- Lower half of a toy boat's dry capsule. A camera looks out through it under water, from ahead to straight down.
- Datum: capsule centre on the hull's seam; x across, y aft, z up; angles from x towards y.
- Camera: tilts about a crosswise axis at z −14.5, all within 10.6 mm of that centre. Its drive hangs above, within radius 19.8 with its leads, down to z −7.9. The lens is focused 32 mm ahead, where the window sets the image under water.
- Top dome: flange at z 1.5, radii 28.7 to 33; six 2 x 8 screws on radius 35, every 60° from 0°, heads at z 3.5; O-ring 60 x 1.5.
- Chassis: disc of radius 27 resting at z 1.5; four pegs under it, out to radius 20.5 and down to z 0, centre it in the tub's mouth; two 2 mm screws at (±24.6, 0) hold it and the hood on it, tips at z −4.1.
- Three wire grommets for 5.4 x 2.8 slots, 2.2 thick, on radius 24.6 at 22°, 96° and 158°.
- Hull: hole of radius 13.6 round the window; ribs at z −5.1 on radius 35, at 60°, 120°, 240° and 300°; clamps at (±41.5, 0) between z −1.5 and 0.4, each with a 2 mm screw through it.
- 110 N presses from above. 50,000 a year.

The middle sight line stays straight at every tilt only if the lens looks along a radius, so the window is a sphere centred on the tilt axis. The lens stands ahead of that centre, so the sight lines round the middle one still bend a little. Its radii are 13 mm outside and 11 inside, which clears the moving parts by 0.4 mm. A 44 mm tub above it houses the drive.

I mould it in clear polycarbonate, 2 mm thick in the window and the tub's floor; the tub's side thins to 1.7 mm at its mouth. The gate is at the nose, so the melt crosses the window in one front and joins behind the camera's field. The sphere runs 6° past its equator, so a straight pull would catch on it by 0.07 mm and scuff the window. So two slides form the window's outside, one drawn ahead and 30° down, the other aft, and they meet behind the camera's field. There, at the window's sides, the first still catches by 0.02 mm and springs off. Inside, the core catches by 0.06 mm; at 0.55% of the radius, that strips once the slides are open, but the core rubs the window from its equator up, at the top of the view ahead. A clear hard coat for polycarbonate fills those marks. It is sprayed on the window's inside alone, because it is brittle and could start cracks at the screws. The first coated mouldings must show that this band is clear.

The O-ring's groove is 2 x 1.15 mm and squeezes the cord by 23%. The six dome screws stand outside it in 5.2 mm bosses with 1.8 mm pilots, because polycarbonate cracks round tighter holes. The two chassis screws are inside the seal, so their bosses are blind, with 1.3 mm left beneath.

Thickened pads give the grommets their 2.2 mm. Two ears, 8 mm wide, let the hull clamp the capsule.

The model, in FreeCAD:

```python
"""Camera dome."""

import math
import FreeCAD as App
import Part
from FreeCAD import Vector

SEAM_Z = 30  # the seam above a table that the boat stands on
DRAFT, PIN_DRAFT = 1, 0.6
M2 = dict(d=2, pilot=1.6, clear=2.2, boss=4, well=4.4)
M2_IN_PC = dict(pilot=1.8, boss=5.2)  # polycarbonate cracks round a tighter hole or in a thinner boss
LONG = 8
TIP_ROOM = 0.6  # under a screw's tip
DOME_WALL = 1.3
CAMERA_R, MOUTH_R, TUB_Z = 22, 20.6, -10.5  # the camera dome's tub, its opening under the chassis, and its underside
WINDOW_R = 13
BOWL_WALL = 2
WINDOW_PAST = 6  # degrees that the sphere runs on above its equator, up to where the belly hides the view; two slides in the mould free its outside
DOME_LIFT = 2.5  # the boat's feet keep the window this far off a table
TILT_Z = WINDOW_R + DOME_LIFT - SEAM_Z  # centre of the window, where the tilt axis and the lens's axis cross
JOINT_Z, LEDGE_Z, FLANGE_Z, FLANGE_R = 1.5, 0.4, -1.5, 33
TOP_FLANGE_T = 2
SPIGOT_R, SPIGOT_H = (27.2, 28.3), 1
ORING_BORE, ORING_CORD, GROOVE_W, GROOVE_H = 60, 1.5, 2, 1.15  # 40 Shore A, squeezed 23%
LUG_R, LUG_D, LUGS = 35, 5.4, 6
LUG_FOOT = JOINT_Z + TOP_FLANGE_T - LONG - TIP_ROOM
EAR_X, EAR_W = 41.5, 8  # the hull's screws hold the capsule by two ears
LEDGE_R, PAD_D = 24.6, 5.8  # bosses and wire entries stand on this circle
ENTRY_ANGLES = {"right": 22, "socket": 96, "left": 158}
ENTRY_SIZE, ENTRY_PAD = (5.4, 2.8), (7.6, 6)  # a slot that lets a lead's plug through, and the pad round it
ENTRY_Z = 0.7  # top of the pads
PLATE_T = 1.2
DECK_Z = JOINT_Z + PLATE_T  # top of the chassis


def polar(r, degrees):
    return r * math.cos(math.radians(degrees)), r * math.sin(math.radians(degrees))


def peg(x, y, z0, z1, d, draft=0):
    """A round boss or hole, d across at z0, that narrows by its draft toward z1."""
    at, way, h = Vector(x, y, z0), Vector(0, 0, z1 - z0), abs(z1 - z0)
    if draft:
        return Part.makeCone(d / 2, d / 2 - h * math.tan(math.radians(draft)), h, at, way)
    return Part.makeCylinder(d / 2, h, at, way)


def oval(x, y, z0, z1, size, draft=0, turn=90):
    """A boss or slot with round ends, of this length and width at z0, that narrows by its draft toward z1. It lies fore and aft unless it is turned."""
    length, width = size
    along = Vector(*polar((length - width) / 2, turn))

    def outline(z, r):
        a, b = Vector(x, y, z) - along, Vector(x, y, z) + along
        tip, side = Vector(*polar(r, turn)), Vector(*polar(r, turn + 90))
        return Part.Wire([
            Part.makeLine(a - side, b - side),
            Part.Arc(b - side, b + tip, b + side).toShape(),
            Part.makeLine(b + side, a + side),
            Part.Arc(a + side, a - tip, a - side).toShape(),
        ])

    if draft:
        narrowed = width / 2 - abs(z1 - z0) * math.tan(math.radians(draft))
        return Part.makeLoft([outline(z0, width / 2), outline(z1, narrowed)], True, True)
    return Part.Face(outline(z0, width / 2)).extrude(Vector(0, 0, z1 - z0))


def lug_places():
    return [polar(LUG_R, 360 * k / LUGS) for k in range(LUGS)]


def spin(wire):
    """The solid that a closed profile in the XZ plane sweeps round the Z axis."""
    return Part.Face(wire).revolve(Vector(0, 0, 0), Vector(0, 0, 1), 360)


def round_corner(a, b, c, radius):
    """The arc that rounds the corner at b on the way from a to c."""
    u, v = (a - b).normalize(), (c - b).normalize()
    half = u.getAngle(v) / 2
    inward = (u + v).normalize()
    reach = radius / math.tan(half)
    return Part.Arc(b + u * reach, b + inward * (radius / math.sin(half) - radius), b + v * reach)


def bowl(inset):
    """The window and the tub above it, or a body that far inside their wall."""
    r, floor, lean = WINDOW_R - inset, TUB_Z + inset, math.tan(math.radians(DRAFT))
    brim, rise = polar(r, WINDOW_PAST)
    mouth = CAMERA_R + 0.2 - (CAMERA_R + 0.2 - MOUTH_R) * inset / BOWL_WALL
    mid_x, mid_z = polar(r, (WINDOW_PAST - 90) / 2)
    bottom = Vector(0, 0, TILT_Z - r)
    equator = Vector(brim, 0, TILT_Z + rise)
    neck = Vector(brim + lean * (floor - TILT_Z), 0, floor)
    heel = Vector(CAMERA_R - inset, 0, floor)
    lip = Vector(mouth, 0, JOINT_Z)
    neck_arc = round_corner(equator, neck, heel, 1 + inset)
    heel_arc = round_corner(neck, heel, lip, 1 + BOWL_WALL - inset)
    return spin(Part.Wire([
        Part.Arc(bottom, Vector(mid_x, 0, TILT_Z + mid_z), equator).toShape(),
        Part.makeLine(equator, neck_arc.StartPoint),
        neck_arc.toShape(),
        Part.makeLine(neck_arc.EndPoint, heel_arc.StartPoint),
        heel_arc.toShape(),
        Part.makeLine(heel_arc.EndPoint, lip),
        Part.makeLine(lip, Vector(0, 0, JOINT_Z)),
        Part.makeLine(Vector(0, 0, JOINT_Z), bottom),
    ]))


def ring(points):
    """A turned body from the (radius, height) corners of its profile."""
    corners = [Vector(x, 0, z) for x, z in points]
    return spin(Part.makePolygon(corners + corners[:1]))


groove = (ORING_BORE + ORING_CORD) / 2
hood_tip = DECK_Z + PLATE_T - LONG - TIP_ROOM
outside, room = bowl(0), bowl(BOWL_WALL)

flange = ring([(0, FLANGE_Z), (FLANGE_R, FLANGE_Z), (FLANGE_R, JOINT_Z), (SPIGOT_R[1], JOINT_Z), (SPIGOT_R[1], JOINT_Z + SPIGOT_H - 0.3),
               (SPIGOT_R[1] - 0.3, JOINT_Z + SPIGOT_H), (SPIGOT_R[0], JOINT_Z + SPIGOT_H), (SPIGOT_R[0], LEDGE_Z),
               (CAMERA_R + 0.3, LEDGE_Z), (CAMERA_R + 0.3, JOINT_Z), (0, JOINT_Z)])
dome = flange.fuse(outside).removeSplitter()

# lugs, and pads for the hood's screws
lugs = [oval(*polar(LUG_R - 1, 360 * k / LUGS), FLANGE_Z, JOINT_Z, (2 + LUG_D, LUG_D), turn=360 * k / LUGS) for k in range(LUGS)]
pads = [peg(s * LEDGE_R, 0, FLANGE_Z, JOINT_Z, PAD_D) for s in (-1, 1)]
dome = dome.multiFuse(lugs + pads).removeSplitter()

# pads for the wire entries
entry_pads = [
    Part.makeBox(ENTRY_PAD[1], ENTRY_PAD[0], ENTRY_Z - FLANGE_Z, Vector(LEDGE_R - ENTRY_PAD[1] / 2, -ENTRY_PAD[0] / 2, FLANGE_Z))
    .rotated(Vector(0, 0, 0), Vector(0, 0, 1), a)
    for a in ENTRY_ANGLES.values()
]
dome = dome.multiFuse(entry_pads).removeSplitter()

# ears
ears = [oval(s * (EAR_X + FLANGE_R) / 2, 0, FLANGE_Z, LEDGE_Z, (EAR_X - FLANGE_R + EAR_W, EAR_W), turn=0) for s in (-1, 1)]
dome = dome.multiFuse(ears).removeSplitter()

bosses = [peg(x, y, FLANGE_Z, LUG_FOOT, M2_IN_PC["boss"], DRAFT) for x, y in lug_places()]
# blind bosses for the hood's screws, run into the wall
bosses += [oval(s * (LEDGE_R - 1.5), 0, FLANGE_Z, hood_tip - DOME_WALL, (3 + M2_IN_PC["boss"], M2_IN_PC["boss"]), DRAFT, 0) for s in (-1, 1)]
dome = dome.multiFuse(bosses).removeSplitter()

dome = dome.cut(room)

# the O-ring's groove
dome = dome.cut(ring([(groove - GROOVE_W / 2, JOINT_Z - GROOVE_H), (groove + GROOVE_W / 2, JOINT_Z - GROOVE_H),
                      (groove + GROOVE_W / 2, JOINT_Z), (groove - GROOVE_W / 2, JOINT_Z)]))

holes = [peg(x, y, JOINT_Z, LUG_FOOT, M2_IN_PC["pilot"], PIN_DRAFT) for x, y in lug_places()]
holes += [peg(s * LEDGE_R, 0, JOINT_Z, hood_tip, M2_IN_PC["pilot"], PIN_DRAFT) for s in (-1, 1)]
holes += [peg(s * EAR_X, 0, FLANGE_Z, JOINT_Z, M2["clear"]) for s in (-1, 1)]
holes += [oval(*polar(LEDGE_R, a), ENTRY_Z, FLANGE_Z, ENTRY_SIZE, PIN_DRAFT, a + 90) for a in ENTRY_ANGLES.values()]
dome = dome.cut(holes).removeSplitter()

result = dome
Part.show(result)
```
